- Job: close the inner side of a walking robot's right thigh and hide the cable that runs down to the knee drive.
- Datum: the thigh's upper joint axis at its joint face; x forward, y outward, z up.
- The thigh's metal box has tapped M3 seats at (-5, -29.5, -32) and (-16, -29.5, -88), facing inward.
- An outer cover meets this one in the plane y = -1.
- The knee drive is an 86 mm cylinder along y, centred at x = -78, z = -177.5. It ends inboard at y = -40 in a cone that narrows to 56 mm at y = -50. It stands still in the thigh, and its end should stay bare to shed heat.
- The cable, about 5 mm thick, passes (-28, -18, -130) and (-32, -33, -148) and enters the drive's end from the front.
- The hip turns above: stay below z = -1.
- The shin swings back by up to 165° about the knee drive's axis. Its inner cover passes 49 mm from that axis, and its calf folds up close behind the thigh.
- Knocks only, indoors, 1,000 a year.

The cable decides the shape. It stands 33 mm inboard as it comes to the drive, so the skin swells to about 45 mm inboard there and runs smoothly up the thigh. A separate cable fairing would be one more part to lose.

Around the knee drive the cover forms half-open sleeve walls, 1.5 to 1.9 mm thick, with 0.6 to 0.9 mm of room. The sleeve reaches 20 mm inboard from the joint between the covers and then stops, so the last 29 mm of the drive stay bare, except in front, where the skin runs up to it over the cable.

It is a 2 mm PC-ABS skin, moulded because of the free form and the 1,000 a year. It leaves the mould straight inward, so the flanks lean by 1.5° and the sleeve tapers the same way. Two 9.5 mm bosses stand on the metal seats, and the M3 heads sit at the bottom of 6.3 mm wells, where they don't catch the other leg. The top is cut off below the hip. The cut's 0.75° of draft lets the edge rise by 0.6 mm from the joint between the covers to the inner skin, so a cut that started at z = -1 would end 0.6 mm over the limit. This one starts at z = -1.7 and ends at z = -1.1. The outer cover's designer is asked to start that cover's cut at z = -1.7 too, or its edge would stand 0.7 mm higher at the joint.

The part in CadQuery (millimetres):

```python
"""Right inner thigh cover. It is drawn as the left one, with y outward, and mirrored at the end, so in the result y points inward."""

import math
import cadquery as cq

HIP_TILT = 10
KNEE = (-78, 2, -177.5)
KNEE_PLACE = cq.Location(KNEE, (0, 1, 0), HIP_TILT)
WALL, SEAM = 2, 0.2
SKIN_DRAFT = 1.5
DRAFT = 0.75
LEAN, TAPER = (math.tan(math.radians(angle)) for angle in (SKIN_DRAFT, DRAFT))

# Each row of the skin: z, x0, x1, y0, y1 and the exponent of its superellipse
THIGH_ROWS = [(-8, 14, 52, -33, 16, 3.2), (25, 15, 60, -47.5, 28, 3), (55, 17.5, 70, -43, 35, 3), (100, 10, 83, -42, 39, 2.8), (150, 5, 92, -45, 42, 2.5),
              (200, -1, 92, -48, 44, 2.2)]
THIGH_EDGE = 5
THIGH_SEAM = -3


def superellipse(angle, n):
    c, s = math.cos(math.radians(angle)), math.sin(math.radians(angle))
    r = (abs(c) ** n + abs(s) ** n) ** (-1 / n)
    return r * c, r * s


def rounded(row, depth):
    """Rows that close an end over depth, flat with an edge of that radius."""
    z, x0, x1, y0, y1, n = row
    out = []
    for f in (0.2, 0.3, 0.4, 0.5, 0.6, 0.7, 0.8, 0.87, 0.93, 0.97, 0.99, 1):
        edge = depth * (1 - f)
        out.append((z + depth * (0.98 - math.sqrt(1 - f * f)), x0 + edge, x1 - edge, y0 + edge, y1 - edge, n))
    return out


def even(rows, count=18):
    """Rows at even steps, on curves that pass through the given ones and never overshoot them."""
    steps = [math.hypot(b[0] - a[0], max(abs(v - u) for u, v in zip(a[1:5], b[1:5]))) for a, b in zip(rows, rows[1:])]
    steps = [h ** 0.75 for h in steps]
    rates = [[(v - u) / h for u, v in zip(a, b)] for a, b, h in zip(rows, rows[1:], steps)]
    slopes = [rates[0], *([2 * p * q / (p + q) if p * q > 0 else 0 for p, q in zip(a, b)] for a, b in zip(rates, rates[1:])), rates[-1]]
    out = []
    for i in range(count):
        s, k = i * sum(steps) / (count - 1), 0
        while k < len(steps) - 1 and s > steps[k]:
            s, k = s - steps[k], k + 1
        t, h = s / steps[k], steps[k]
        out.append([(1 + 2 * t) * (1 - t) ** 2 * a + t * (1 - t) ** 2 * h * p + t * t * (3 - 2 * t) * b + t * t * (t - 1) * h * q
                    for a, b, p, q in zip(rows[k], rows[k + 1], slopes[k], slopes[k + 1])])
    return out


def stations(skin, wall):
    """The rows of a loft; with wall, those of the room inside it, which runs past the open end."""
    last = len(skin) - 1

    def slope(k, i):
        a, b = skin[max(k - 1, 0)], skin[min(k + 1, last)]
        return (b[i] - a[i]) / (b[0] - a[0])

    rows = [(r[0], *(r[i] + wall * math.hypot(1, slope(k, i)) * (1 if i % 2 else -1) for i in range(1, 5)), r[5]) for k, r in enumerate(skin)]
    first, *rest = rows
    rows = rounded((first[0] + wall, *first[1:]), max(THIGH_EDGE - wall, 1)) + rest
    if wall:
        rows[-1] = [size + 0.5 * slope(last, i) for i, size in enumerate(rows[-1])]
    return even(rows, 16)


def half_body(skin, wall=0):
    """What lies on the inner side of the skin's seam. Flanks and the closed end lean in from the seam and the rim of the open end leans out, so that a straight mould leaves them."""
    rows, sections = stations(skin, wall), []

    def depth(row):
        return (row[4] - row[3]) / 2 + wall

    for row in rows:
        share = (row[0] - rows[0][0]) / (rows[-1][0] - rows[0][0])
        reach, foot, points = abs(row[3] - THIGH_SEAM), -0.1 * (1 + wall), []
        for across, out in (superellipse(10 * k, row[5]) for k in range(19)):
            v = foot + (reach - foot) * out
            x = (row[1] + row[2] + (row[2] - row[1]) * across) / 2 - across * LEAN * (v - 0.4 * depth(row))
            z = row[0] + (1 - share) * LEAN * (v - 0.4 * depth(rows[0])) - share * TAPER * (depth(rows[-1]) - v)
            points.append(cq.Vector(x, THIGH_SEAM - v, z))
        curve = cq.Edge.makeSpline(points, parameters=list(range(19)))
        sections.append(cq.Wire.assembleEdges([curve, cq.Edge.makeLine(points[-1], points[0])]))
    return cq.Workplane(obj=cq.Solid.makeLoft(sections).moved(KNEE_PLACE))


FAR = 400
CLEARANCE = {2: 2.4, 2.5: 2.9, 3: 3.4, 4: 4.5, 5: 5.5}


def turned(place, *corners):
    """Revolves a profile of corners (r, z) about Z of a place."""
    body = cq.Workplane("XZ").polyline(corners).close().revolve(360, (0, 0), (0, 1))
    return cq.Workplane(obj=body.val().moved(place))


COVER_SCREW = 3
BOSS = 9.5
WELL = 6.3
WELL_FLOOR = 1.5
REACH = 60

LARGE_R = 43
KNEE_FACE = 18
KNEE_DRIVE = KNEE_PLACE * cq.Location(cq.Plane((0, KNEE_FACE, 0), (0.8, 0, 0.6), (0, 1, 0)))
BOX = 27
BOX_WALL = 2.5
KNEE_CONE = [(LARGE_R, -60), (37, -65.5), (28, -70)]  # the knee drive's cap: radius and station
KNEE_SLEEVE = -41  # the station at which the thigh cover leaves the drive bare
THIGH_SEATS = [cq.Location(cq.Plane((x, -(BOX + BOX_WALL), z), (1, 0, 0), (0, -1, 0))) for x, z in ((-5, -32), (-16, -88))]


def make_inner_thigh_cover():
    """It closes round the knee drive in a sleeve, beyond which its dark end stands bare, and swells up to its cap, over the cable."""
    r, seam = LARGE_R + 2.8, KNEE[1] + THIGH_SEAM
    sleeve = turned(KNEE_DRIVE, (0, -1), (r - 0.4, -1), (r, THIGH_SEAM - KNEE_FACE), (r - 0.6, KNEE_SLEEVE), (0, KNEE_SLEEVE))

    # The room inside, less the screw bosses
    room = half_body(THIGH_ROWS, WALL)
    for place in THIGH_SEATS:
        room = room.cut(turned(place, (0, 0), (BOSS / 2, 0), (BOSS / 2 + TAPER * REACH, REACH), (0, REACH)))

    cover = half_body(THIGH_ROWS).union(sleeve).cut(room)

    # Keeps what lies on the inner side of the seam
    beyond = cq.Workplane("XY").box(2 * FAR, FAR, 2 * FAR, centered=(True, False, True)).translate((0, seam - SEAM, 0))
    cover = cover.cut(beyond)

    # For the knee drive
    drum = turned(KNEE_DRIVE, (0, 0), (LARGE_R + 0.6, 0), (LARGE_R + 0.9, THIGH_SEAM - KNEE_FACE),
                  *[(r + 0.4, z - 0.3) for r, z in KNEE_CONE], (0, KNEE_CONE[-1][1] - 0.3))
    cover = cover.cut(drum)

    # Under the hip, where the draft lets the edge rise from z = -1.7 to -1.1
    hip = (
        cq.Workplane("XZ", origin=(0, seam, 0))
        .center(0, (60 - 1.7) / 2)
        .rect(160, 60 + 1.7)
        .extrude(60 + seam, taper=DRAFT)
    )
    cover = cover.cut(hip)

    # Screw wells
    hole = CLEARANCE[COVER_SCREW] / 2
    for place in THIGH_SEATS:
        cover = cover.cut(turned(place, (0, -1), (hole, -1), (hole, WELL_FLOOR), (WELL / 2, WELL_FLOOR),
                                 (WELL / 2 + TAPER * (REACH - WELL_FLOOR), REACH), (0, REACH)))
    return cover


left = make_inner_thigh_cover()

result = left.mirror("XZ")
```
